A towed body hangs from a vertical pin and turns on it. You're designing the upright tube on the body that holds the pin's bush. Heights count from the tube's lower end.

It stands in a stainless steel flange with a recess 80.2 mm across and 10 deep, and is fixed there for good. The bush is pressed in from below: 56 mm outside and 88 long, with a flange 66 across and 5 thick that must seat at height 32. The pin is 47.8 mm, with a 64 mm head under the bush. The lifting link's foot turns above, at height 231. A cable plug, 46 mm across, is lashed to the tube's side.

The tail puts 2,115 N m of bending into it, and the tow cable pulls with 6 kN. Flowing seawater; no coating survives the lashing. Six a year.

Bending sizes the foot. The lower bore has to be 68 mm for the pin's head and the bush's flange, and the recess allows 80 outside. That spigot has a section modulus of 24,000 mm³ and would see 88 MPa if it took the whole moment alone. 316 yields at 205, welds well and needs no coating.

Above the flange the tube is 86 mm across, which brings the stress down to 56 MPa and leaves 15 mm of wall round the bush. A flare to 96 mm gives the outer weld a wider foot.

It is turned from bar. Spigot and bush seat are cut in one chucking, so the pin stands square to the flange. The seat runs 2 mm past the bush; above it the bore is 49 mm and clears the pin. At 174 mm the tube ends 57 below the link. Its side has no vent: the bush fills the seat from 32 to 120 and would shut any hole drilled there. The lower bore floods and drains through its open end, and any air left under the bush is at the sea's own pressure and does no harm.

The part in build123d (millimetres):

```python
"""Tow stem."""

from build123d import *

UPPER_T = 10
STEM_R, STEM_L, STEM_SPIGOT, STEM_FOOT = 43, 174, 40, 5
STEM_ROOM = 34
STEM_SHOULDER = 32
SWIVEL_BUSH_D = 56
SWIVEL_BUSH_L = 88
PIN_D = 48


def turned(*corners, mode=Mode.ADD):
    """Revolves a half section about Z. A corner is (r, z), or (r, z, chamfer)."""
    points = []
    for k, (r, z, *edge) in enumerate(corners):
        here = Vector(r, z)
        ways = [(Vector(*corners[(k + step) % len(corners)][:2]) - here).normalized() for step in (-1, 1)]
        points += [here + way * edge[0] for way in ways] if edge else [here]
    with BuildSketch(Plane.XZ) as half:
        Polygon(*points, align=None)
    revolve(half.sketch, Axis.Z, mode=mode)


seat, foot, bush_top = SWIVEL_BUSH_D / 2, STEM_R + STEM_FOOT, STEM_SHOULDER + SWIVEL_BUSH_L + 2
with BuildPart() as stem:
    turned((STEM_ROOM, 0, 1), (STEM_SPIGOT, 0, 1), (STEM_SPIGOT, UPPER_T), (foot, UPPER_T), (foot, UPPER_T + 1), (STEM_R, UPPER_T + 1 + STEM_FOOT), (STEM_R, STEM_L, 1.5),
           (PIN_D / 2 + 0.5, STEM_L, 0.5), (PIN_D / 2 + 0.5, bush_top), (seat, bush_top), (seat, STEM_SHOULDER, 1), (STEM_ROOM, STEM_SHOULDER))

result = stem.part
```
